A servo motor's shaft passes 20 N m at up to 6000 rpm to a coupling on a plain end, 19 k6 by 40 mm with an M6 centre thread, which also takes 530 N across its middle and 120 N inward. Behind the mounting face, where that end begins, sit a 25 mm lip seal (2 to 9 mm), a 25 mm bearing (11 to 26) with a 1.2 mm circlip before it, a rotor core of 30 mm bore with its end discs (45 to 175), a 17 mm bearing (197 to 209), and at 218 an encoder with a 1:10 taper of 9.25 mm, drawn in by an M5 screw. The yearly need is 5,000.

The weakest loaded section is the 18.4 mm grinding relief at the root of the shaft end. There 530 N on a 20 mm lever gives 17 MPa in bending and 20 N m gives 16 MPa in shear, so plain C45 is ample. It can also be hardened where the seal rubs. The shaft is turned from bar and its seats are ground.

The diameters step down both ways from a 34 mm collar. The core and discs press on from behind, over a straight knurl, and stop at the collar. The knurl is twelve ridges on a 29.8 mm seat, ground to 30.04 mm over crests 0.2 mm wide. A smooth seat with the same 0.04 mm grip would take some 100 kN to press the core on; with the shaft standing on its end, that is about 400 MPa in the 18.4 mm relief, past the yield of plain C45. The narrow crests give way instead. Squeezed to 0.24 mm wide, they bear on some 350 mm² of the core; even at 1000 MPa, about three times that yield, friction of 0.1 makes 35 kN, or 130 MPa in the relief. The 20 N m need only 1.3 kN of that grip. The front bearing goes on from the other end against a 31 mm shoulder, with the circlip groove in front of it; the rear one stops at 22 mm. Both journals are 0.01 mm oversize.

Reliefs 2 mm wide let the grinding wheel run out at the shoulders. The tail is bored to the encoder's taper, with the M5 thread beneath it.

The part in build123d (millimetres):

```python
"""Shaft."""

from math import radians, tan
from build123d import *

BREAK = 0.3
LEAD_IN = 0.5
ROTOR_GRIP = 0.04
BEARING_GRIP = 0.01  # k5 shaft seats
PITCH = {3: 0.5, 4: 0.7, 5: 0.8, 6: 1.0}
FRONT_BEARING, FRONT_BEARING_AT = (25, 52, 15), 11  # 6205, sealed, fixed; 20,000 hours at 6000 rpm under the rated loads
REAR_BEARING, REAR_BEARING_AT = (17, 40, 12), 197  # 6203, sealed, floating
RETAINER_AT = FRONT_BEARING_AT + FRONT_BEARING[2]
CIRCLIP_GROOVE, CIRCLIP_THICK = 23.9, 1.2  # DIN 471 25
CORE_AT, CORE = 50, 120
CORE_END = CORE_AT + CORE
ROTOR_BORE = 30
KNURL_ROOT, KNURL_RIDGES, KNURL_CREST = 29.8, 12, 0.2  # under the core and discs; a smooth seat would take some 100 kN to press on
DISC_THICK = 5
SHAFT_END, SHAFT_OUT, SHAFT_CHAMFER = 19, 40, 1
CENTRE_CONE, CENTRE_THREAD, CENTRE_DRILL = 10.5, 16, 21
FRONT_SHOULDER, COLLAR_D, COLLAR, REAR_SHOULDER, TAIL_D, TAIL_AT = 31, 34, 8, 22, 16, 218
RELIEF_WIDTH, RELIEF_DEPTH = 2, 0.3
TAPER_D, TAPER, TAPER_LENGTH = 9.25, 0.1, 10  # encoder taper 1:10
TAIL_THREAD, TAIL_DRILL = 23.5, 27  # M5


def outline(points, plane=Plane.XZ):
    """A closed outline on a plane; a third number rounds that corner."""
    with BuildSketch(plane) as sketch:
        Polygon(*[p[:2] for p in points], align=None)
        for x, y, *radius in points:
            if any(radius):
                fillet(sketch.vertices().sort_by_distance((x, y, 0))[0], radius[0])
    return sketch.sketch


def level(z):
    return Plane.XY.offset(z)


def turned(points):
    """A solid of revolution about z, from (radius, z) corners."""
    with BuildPart() as solid:
        revolve(outline(points), Axis.Z)
    return solid.part


def tapped(d, thread, depth):
    """A blind tapped hole, sunk toward -z."""
    core = (d - PITCH[d]) / 2
    return turned([(0, 1), (d / 2, 1), (d / 2, -thread), (core, -thread), (core, -depth), (0, -depth - core / tan(radians(70)))])


def facing_front(z):
    """A face at z that looks toward the shaft end; y is turned over on it."""
    return Plane(origin=(0, 0, z), x_dir=(1, 0, 0), z_dir=(0, 0, -1))


SEAT_START, SEAT_END = CORE_AT - DISC_THICK, CORE_END + DISC_THICK + 2
FRONT_JOURNAL, REAR_JOURNAL, CORE_SEAT = FRONT_BEARING[0] + BEARING_GRIP, REAR_BEARING[0] + BEARING_GRIP, ROTOR_BORE + ROTOR_GRIP
REAR_JOURNAL_END = REAR_BEARING_AT + REAR_BEARING[2] + 1
SHAFT_FRONT = [(SHAFT_END / 2 - SHAFT_CHAMFER, -SHAFT_OUT), (SHAFT_END / 2, SHAFT_CHAMFER - SHAFT_OUT), (SHAFT_END / 2, 0), (FRONT_JOURNAL / 2 - 0.6, 0), (FRONT_JOURNAL / 2, 1.2),
               (FRONT_JOURNAL / 2, RETAINER_AT), (FRONT_SHOULDER / 2 - BREAK, RETAINER_AT), (FRONT_SHOULDER / 2, RETAINER_AT + BREAK), (FRONT_SHOULDER / 2, SEAT_START - COLLAR - 2), (COLLAR_D / 2, SEAT_START - COLLAR)]
SHAFT_REAR = [(TAIL_D / 2 - LEAD_IN, TAIL_AT), (TAIL_D / 2, TAIL_AT - LEAD_IN), (TAIL_D / 2, REAR_JOURNAL_END + 1.5), (REAR_JOURNAL / 2, REAR_JOURNAL_END), (REAR_JOURNAL / 2, REAR_BEARING_AT),
              (REAR_SHOULDER / 2 - BREAK, REAR_BEARING_AT), (REAR_SHOULDER / 2, REAR_BEARING_AT - BREAK), (REAR_SHOULDER / 2, SEAT_END + 5), (CORE_SEAT / 2 - 0.5, SEAT_END + 1.5), (CORE_SEAT / 2, SEAT_END),
              (CORE_SEAT / 2, SEAT_START), (COLLAR_D / 2, SEAT_START)]
SHAFT_GROOVES = [(SHAFT_END - 2 * RELIEF_DEPTH, -RELIEF_WIDTH, RELIEF_WIDTH), (CIRCLIP_GROOVE, FRONT_BEARING_AT - CIRCLIP_THICK - 0.1, CIRCLIP_THICK + 0.1),
                 (FRONT_BEARING[0] - 2 * RELIEF_DEPTH, RETAINER_AT - RELIEF_WIDTH, RELIEF_WIDTH), (REAR_BEARING[0] - 2 * RELIEF_DEPTH, REAR_BEARING_AT, RELIEF_WIDTH),
                 (ROTOR_BORE - 2 * RELIEF_DEPTH, SEAT_START, RELIEF_WIDTH)]
# A ridge of the knurl, with flanks at 90 degrees; the seat's diameter cuts its tip to the crest's width
KNURL_RIDGE = [(CORE_SEAT / 2 - 1, -1 - KNURL_CREST / 2), (CORE_SEAT / 2 + KNURL_CREST / 2, 0), (CORE_SEAT / 2 - 1, 1 + KNURL_CREST / 2)]
TAPER_DEPTH = TAPER_LENGTH + 1.5
TAPER_SEAT = [(TAPER_D / 2 + 0.5, TAIL_AT), (TAPER_D / 2 - TAPER / 2, TAIL_AT - 1), ((TAPER_D - TAPER * TAPER_DEPTH) / 2, TAIL_AT - TAPER_DEPTH)]

with BuildPart() as shaft:
    revolve(outline([(0, -SHAFT_OUT), *SHAFT_FRONT, *reversed(SHAFT_REAR), (0, TAIL_AT)]), Axis.Z)
    for d, z, width in SHAFT_GROOVES:
        revolve(outline([(d / 2, z), (COLLAR_D, z), (COLLAR_D, z + width), (d / 2, z + width)]), Axis.Z, mode=Mode.SUBTRACT)
    with BuildSketch(level(SEAT_START + RELIEF_WIDTH)):  # the room between the knurl's ridges, which run out on the lead-in cone
        Circle(COLLAR_D / 2)
        Circle(KNURL_ROOT / 2, mode=Mode.SUBTRACT)
        with PolarLocations(0, KNURL_RIDGES):
            Polygon(*KNURL_RIDGE, align=None, mode=Mode.SUBTRACT)
    extrude(amount=SEAT_END - SEAT_START, mode=Mode.SUBTRACT)
    with Locations(facing_front(-SHAFT_OUT)):
        add(tapped(6, CENTRE_THREAD, CENTRE_DRILL), mode=Mode.SUBTRACT)
    revolve(outline([(0, -SHAFT_OUT), (CENTRE_CONE / 2, -SHAFT_OUT), (0, CENTRE_CONE / 2 / tan(radians(30)) - SHAFT_OUT)]), Axis.Z, mode=Mode.SUBTRACT)
    revolve(outline([(0, TAIL_AT), *TAPER_SEAT, (0, TAIL_AT - TAPER_DEPTH)]), Axis.Z, mode=Mode.SUBTRACT)
    with Locations(level(TAIL_AT)):
        add(tapped(5, TAIL_THREAD, TAIL_DRILL), mode=Mode.SUBTRACT)

result = shaft.part
```
